A stylus arm swings about this shaft and passes on heights of hundredths of a micrometre, so the shaft must run without play. Positions lie along its axis, from the arm's middle; plus is the rear.

- Two ball bearings, 4 x 9 x 4 mm, sit with their outer faces at -15 and +15. Their inner rings are 5.6 mm across; only these may be touched. A spring loads them along the axis with 3 N.
- The arm is 8 mm thick, from -4 to +4, with a 5 mm bore and an M3 set screw at 0.
- The arm's rear face must stand 7 mm before the rear bearing, as an optical scale on it runs 1 mm from its reader.
- The shaft goes in from the rear, through the 9 mm bearing seats, before the bearings.
- The arm weighs about 0.12 kg and swings 6° at most.
- Clean, dry room; 120 a year.

The loads are a few newtons, so fits and lengths decide this shaft, not strength. It is turned from stainless 304, which needs no plating that would change the fits. Both journals and the arm's seat are then ground in one holding, so they share one axis. As drawn, the corners at -11, +4 and +11 are sharp, and a wheel leaves a radius there that can hold the bearings and the arm off their shoulders. Before grinding, each needs a relief groove 0.5 mm wide and 0.1 mm deep, turned into the ground diameter beside the shoulder.

The journals are 4.005 mm, a light press in the bearings. The seat is 4.99 mm, which slides into the arm's bore with 0.01 mm of play for the set screw to take up.

A collar of 8 mm runs from +4 to +10 and stops the arm, which sets the gap at the optical scale without a shim. It passes the 9 mm bearing seats. Against the bearing it would rub on the outer ring, so the last millimetre, to +11, is only 5 mm across and touches the inner ring alone. The seat's own end does the same at -11.

Both ends have 0.3 mm chamfers to start the bearings.

The model, in CadQuery:

```python
"""Pivot shaft. Slides into the arm from behind; its collar sets the gap between grating and read head."""

import cadquery as cq

BEARING = {"608": (8, 12.5, 22, 7), "626": (6, 10.2, 19, 6), "684": (4, 5.6, 9, 4), "6805": (25, 28.8, 37, 7)}  # bore, inner ring, outside, width
SNUG = 0.005  # interference of a ball bearing on its journal, k5
CHEEK_YS = (7, 15)
PIVOT_D = 5
PIVOT_PLAY = 0.01
PIVOT_COLLAR_D = 8
PIVOT_SHOULDER = CHEEK_YS[1] - BEARING["684"][3]
ARM_Y = 4


def stepped(start, *steps):
    """The profile of a solid shaft from its steps (diameter, end)."""
    profile, at = [(0, start)], start
    for d, end in steps:
        profile += [(d / 2, at), (d / 2, end)]
        at = end
    return profile + [(0, at)]


end, journal = CHEEK_YS[1], BEARING["684"][0] + SNUG
shaft = (
    cq.Workplane("XZ")
    .polyline(stepped(-end, (journal, -PIVOT_SHOULDER), (PIVOT_D - PIVOT_PLAY, ARM_Y), (PIVOT_COLLAR_D, PIVOT_SHOULDER - 1), (PIVOT_D, PIVOT_SHOULDER), (journal, end)))
    .close()
    .revolve(360, (0, 0, 0), (0, 1, 0))
    .faces("<Z or >Z")
    .edges()
    .chamfer(0.3)
)

result = shaft
```
